- Upper half of a toggle that holds breaker contacts closed; two links work side by side.
- Datum: the upper pin's axis, with the contacts closed and the link hanging down (mm).
- Upper pin: 2.5 end, riveted into the link.
- Knee pin: 3 diameter, free to turn, 25.55 below.
- With the contacts closed and the knee 0.3 past straight, the link must stop sideways against a 5.5 diameter steel spacer, whose axis is 14.9 to one side and 5.8 below the datum.
- Room across the thickness: 1.6, between a lever and the lower links.
- Loads on each link: up to about 310 N of compression. Springs push the knee sideways with 35 N, away from straight, until the stop holds it.
- Greased, indoors.
- 200,000 a year.

Pins and stop all lie in one plane, so a flat blank does the job: S355, 1.2 thick, zinc plated. It leaves 0.4 of the 1.6 room free.

The link is a 6.8 wide bar with a 2.5 hole for the riveted pin and a 3.1 hole for the knee. At the knee hole 3.7 x 1.2 is left, so 310 N gives 70 MPa.

The stop is a heel blanked in one with the bar, with its edge 12.1 from the pins' line, which is 14.9 less the spacer's radius. No separate stop has to be fitted or set. With the knee 0.3 past straight, the lower link stands 1.9° off this one's line, so the compression adds up to 310 x sin 1.9° = 10 N to the springs' 35 N. The heel is only 5.8 below the upper pin while the knee is 25.55 below, so 45 N at the knee becomes 45 x 25.55 / 5.8 = 198 N at the heel. A triangular web therefore runs from the heel almost to the knee and takes the bending.

The part in build123d (millimetres):

```python
"""Upper link."""

from math import atan2, degrees
from build123d import *

BAR = Vector(-11, 20)
CRADLE = Vector(18.5, 53)
CRANK, HANGER = Vector(15, -1), Vector(-15, 5.5)  # arm pin on the crossbar, link pin on the cradle
LOWER, LOCK = 15, 1.2  # the lower link; closed, it leans past straight, so the contacts can't fold the toggle
SHUT = 4
PIN_D = 4
KNEE_D = 3
SPACER_D = 5.5
STEEL_T = 1.2
UPPER_X = 1.1
FRAME_X = 14.4


def turned(point, angle):
    return point.rotate(Axis.Z, angle)


def polar(radius, angle):
    return turned(Vector(radius, 0), angle)


def bearing(line):
    return degrees(atan2(line.Y, line.X))


ARM_PIN_ON = BAR + turned(CRANK, -SHUT)
LINK_PIN_ON = CRADLE + HANGER
KNEE_ON = ARM_PIN_ON + polar(LOWER, bearing(LINK_PIN_ON - ARM_PIN_ON) - LOCK)
UPPER = (LINK_PIN_ON - KNEE_ON).length
PINS = {  # body, length between the shoulders, riveted ends
    "Frame pin": (PIN_D - 0.1, 2 * FRAME_X, 3),
    "Link pin": (3.4, 2 * UPPER_X, 2.5),
}
CUT = Mode.SUBTRACT

heel = turned(CRADLE - LINK_PIN_ON, -90 - bearing(KNEE_ON - LINK_PIN_ON)) - Vector(SPACER_D / 2, 0)  # stops on the cradle's spacer
with BuildPart() as link:
    with BuildSketch(Plane.YZ) as side:
        Polygon((0, 3), (0, 4 - UPPER), (heel.X, heel.Y - 2), (heel.X, heel.Y + 2), align=None)
        fillet(side.vertices().group_by(Axis.X)[-1], 1.5)
        SlotCenterPoint((0, -UPPER / 2), (0, 0), 6.8)
        Circle(PINS["Link pin"][2] / 2, mode=CUT)
        with Locations((0, -UPPER)):
            Circle(KNEE_D / 2 + 0.05, mode=CUT)
    extrude(amount=STEEL_T / 2, both=True)

result = link.part
```
